A linear axis has a T-slot along each side of its rail, in which loose M4 nuts wait for limit switches. Each slot end needs a stopper that keeps nuts in while the end housing is off, and keeps dust out.

- Slot, measured inward from the side face: mouth 4.5 mm wide, narrowing to 4.3 mm at 1.8 mm depth; behind that a room 7.4 mm wide, from 1.8 to 5.4 mm deep.
- The end housing continues flush with the side face beyond the rail's end.
- Pushed in and pulled out by hand, and must stay put without any fixing.
- Room: up to 6 mm proud of the side face, 12 mm along the housing and 15 mm into the slot.
- No load but the nuts' weight. Indoors, dusty.
- 12,000 a year.

The stopper has to reach through a 4.3 mm throat and hold behind it, so it should be soft. Felt does this without a fixing, and a steel-rule die blanks it from 8 mm sheet in one stroke.

The outline is a stepped toe and head. The toe goes 9 mm into the slot. It is 4.4 mm thick where the room is 3.6 mm deep, so it is squeezed by 0.4 mm on each face. Across the 7.4 mm room, the 8 mm sheet is squeezed by 0.3 mm on each side; 6 mm sheet would leave a gap of 0.7 mm there for dust. In the throat the neck is pinched from 8 to 4.3 mm and resists pulling out, so the felt is a soft grade that fingers can still press in.

The head stands 4.5 mm proud and lies 4 mm over the housing, which gives fingers something to grip. It is no longer because the housing's side has M5 holes for a motor bracket, with the nearest centres 10 mm from the rail's end. That leaves the bracket 6 mm from hole centre to edge, where an M5 washer needs 5 mm. A slope joins head and toe over the first 7 mm. The head's corners are rounded to 2 mm.

The model, in CadQuery:

```python
"""Slot plug. Origin on the side face at the profile's end: the toe is stuffed behind the slot's lips, and the head lies over the housing."""

import cadquery as cq

EDGE_R = 1
SLOT_ROOM_DEPTH = 3.6
SLOT_LIP = 1.8
FELT_SQUEEZE = 0.4
PLUG_T, PLUG_PROUD, PLUG_OVERHANG, PLUG_NECK, PLUG_TOE, PLUG_R = 8, 4.5, 4, 7, 9, 2  # thicker than the room is wide; the head leaves room for a motor bracket


def on_head(edge):
    """Whether an upright edge is at one of the head's outer corners."""
    return edge.Center().y < -1 or edge.Center().x > 1


floor, lip = -SLOT_LIP - SLOT_ROOM_DEPTH - FELT_SQUEEZE, -SLOT_LIP + FELT_SQUEEZE
plug = (
    cq.Workplane("XY", origin=(0, 0, -PLUG_T / 2))
    .polyline([(0, 0), (0, -PLUG_OVERHANG), (PLUG_PROUD, -PLUG_OVERHANG), (PLUG_PROUD, 0), (lip, PLUG_NECK), (lip, PLUG_TOE), (floor, PLUG_TOE), (floor, 0)])
    .close()
    .extrude(PLUG_T)
    .edges("|Z").filter(on_head).fillet(PLUG_R)
    .edges("|Z").filter(lambda edge: not on_head(edge)).fillet(EDGE_R / 2)
)

result = plug
```
